A resistor card lies in two facing grooves of a metal carrier. Your part presses it upward, so that its ground strips make contact and pass about 1 W of heat. Aim for about 7 N in all, shared along both edges.

Datum is the card's underside, at mid-length. The card is 12.0 mm wide, with ground strips along both long edges. The grooves' floors lie 1.6 mm below the datum and are 12.2 mm apart from wall to wall. Between the grooves the carrier is open, leaving a floor about 1.8 mm wide on each side. The carrier is 16.0 mm long and closed at both ends after assembly.

A round metal cap, 3.0 mm in diameter, sits on the centreline at each end of the card. It is live and hangs 1.1 mm below the datum. Your part goes in last, from one end, passing under a cap without touching it. 20,000 a year; -40 to about +70 C.

Contact is wanted at both edges and both ends, with the middle kept clear of the live caps. That leads to an H: four arms along the edges, joined by one bar across the middle.

I stamp it from 0.25 mm phosphor bronze. The bar lies on the grooves' floors, so its top is 1.35 mm below the card and passes under a cap with 0.25 mm to spare. The 3 mm wide arms stay outside the caps altogether.

Each arm rises at 15 degrees to a rounded crest and then turns down in a 0.8 mm skid, so that the end slides under the card without digging in. The arms are formed higher than they sit: at 18.5 degrees, which puts the free crests about 0.3 mm up. The program draws them as fitted. For 1.75 N each, on a 5.2 mm lever, they bend about 0.2 mm, and the bar's own flexing between the knees takes up the other 0.1 mm. The arms see 6 x 1.75 x 5.2/(3 x 0.25²) = 290 MPa.

The whole spring is about 15.3 mm long, so the closed carrier keeps it in. A 1.5 mm hole in the bar locates the strip in the die.

CAD program (CadQuery, mm):

```python
"""Ground spring. An H of strip, wedged in under the card: the bar rides on the grooves' floors, and four arms rise to skids on the card's ground.

Drawn as fitted, with the arms at 15 degrees; they are formed at 18.5. z = 0 is the grooves' floors, 1.6 mm below the card's underside.
"""

from math import cos, radians, sin
import cadquery as cq

CARRIER_L = 16.0
TRACK_H = 2.4
CARD_W, CARD_T = 12.0, 0.8
LEAF_T, LEAF_W, LEAF_FLAT, LEAF_SKID = 0.25, 3.0, 3.0, 0.8
LEAF_BAR, LEAF_CORNER, LEAF_PILOT = 2.5, 0.25, 1.5
LEAF_R = 0.5
LEAF_ANGLE = 15
LEAF_H = TRACK_H - CARD_T
LEAF_ARM = (LEAF_H - LEAF_T - (2 * LEAF_R + LEAF_T) * (1 - cos(radians(LEAF_ANGLE)))) / sin(radians(LEAF_ANGLE))

LEAF_RO = LEAF_R + LEAF_T  # outside of a bend
KNEE_X = LEAF_FLAT / 2
CREST_X = KNEE_X + (LEAF_R + LEAF_RO) * sin(radians(LEAF_ANGLE)) + LEAF_ARM * cos(radians(LEAF_ANGLE))


def knee(r, angle):
    """Point on the knee's bend, at an angle from its lowest point."""
    a = radians(angle)
    return KNEE_X + r * sin(a), LEAF_RO - r * cos(a)


def crest(r, angle, along=0):
    """Point on the crest's bend, at an angle from its top, or further along the tangent there."""
    a = radians(angle)
    return (
        CREST_X + r * sin(a) + along * cos(a),
        LEAF_H - LEAF_RO + r * cos(a) - along * sin(a),
    )


leaf = (
    cq.Workplane("XZ")
    .moveTo(0, 0)
    .lineTo(KNEE_X, 0)
    .threePointArc(knee(LEAF_RO, LEAF_ANGLE / 2), knee(LEAF_RO, LEAF_ANGLE))
    .lineTo(*crest(LEAF_R, -LEAF_ANGLE))
    .threePointArc(crest(LEAF_R, 0), crest(LEAF_R, LEAF_ANGLE))
    .lineTo(*crest(LEAF_R, LEAF_ANGLE, LEAF_SKID))
    .lineTo(*crest(LEAF_RO, LEAF_ANGLE, LEAF_SKID))
    .lineTo(*crest(LEAF_RO, LEAF_ANGLE))
    .threePointArc(crest(LEAF_RO, 0), crest(LEAF_RO, -LEAF_ANGLE))
    .lineTo(*knee(LEAF_R, LEAF_ANGLE))
    .threePointArc(knee(LEAF_R, LEAF_ANGLE / 2), knee(LEAF_R, 0))
    .lineTo(0, LEAF_T)
    .close()
    .extrude(CARD_W / 2, both=True)
    .mirror("YZ", union=True)
)

gaps = (
    cq.Workplane("XY")
    .rarray(LEAF_BAR + CARRIER_L, 1, 2, 1)
    .rect(CARRIER_L, CARD_W - 2 * LEAF_W)
    .extrude(TRACK_H, both=True)
    .edges("|Z")
    .fillet(LEAF_CORNER)
)
pilot = cq.Workplane("XY").circle(LEAF_PILOT / 2).extrude(TRACK_H, both=True)

result = leaf.cut(gaps).cut(pilot)
```
